- When a self-driving cart backs into its charging dock, the dock pushes on two contacts in a 3 mm plastic rear cover. This part stiffens the cover there and leads the push out to its sides.
- Datum: the floor, on the cart's centre line.
- The cover has Ø4.5 holes for M4 screws, put in from outside, at 126 either side of the centre and 115 up.
- The contacts' screw heads begin 132 up, on the cover's inside.
- The cabinet's opening behind the cover is 280 wide; 18 mm are free behind the part's likely place, but only 11 right behind the two screw holes, where nuts and screw ends of the castors' plate stand up to 115 high.
- Push: 158 N at most, with both wheel motors at their peak.
- Dry, indoors. Quantity: 50 a year.

A straight beam between the two screws is enough, so I saw it from 20 × 4 flat bar in 6061-T6 and drill and tap two M4 holes. No other machining is needed.

The span is 252. With the whole push at mid-span, 158 × 252 / 4 = 9,950 N mm on a section of 20 × 4² / 6 = 53 mm³ gives 187 MPa. The alloy yields at about 276. Taken alone the bar would bow by about 7 mm at that peak, which the free 18 mm allow, and it springs back.

It is 272 long, which leaves 4 at each end in the opening. Centred on the screws it reaches 125 up, so it lies close under the contacts and clears their screw heads by 7. With the threads in the bar, no loose nuts are needed.

The model, in FreeCAD:

```python
"""Dock bar. It lies flat about its middle, which sits 115 over the floor; y is up, and the face at z = 4 lies on the cover."""

import FreeCAD as App
import Part
from FreeCAD import Vector

STRIP = (20, 4, 610)
SWITCH_PLATE = (272, 110, 5)
BAR_SCREWS = [(-126, 0), (126, 0)]

length, (width, thick) = SWITCH_PLATE[0], STRIP[:2]

bar = Part.makeBox(length, width, thick, Vector(-length / 2, -width / 2, 0))
holes = [Part.makeCylinder(4 / 2, thick, Vector(x, y, 0)) for x, y in BAR_SCREWS]

result = bar.cut(holes)
Part.show(result)
```
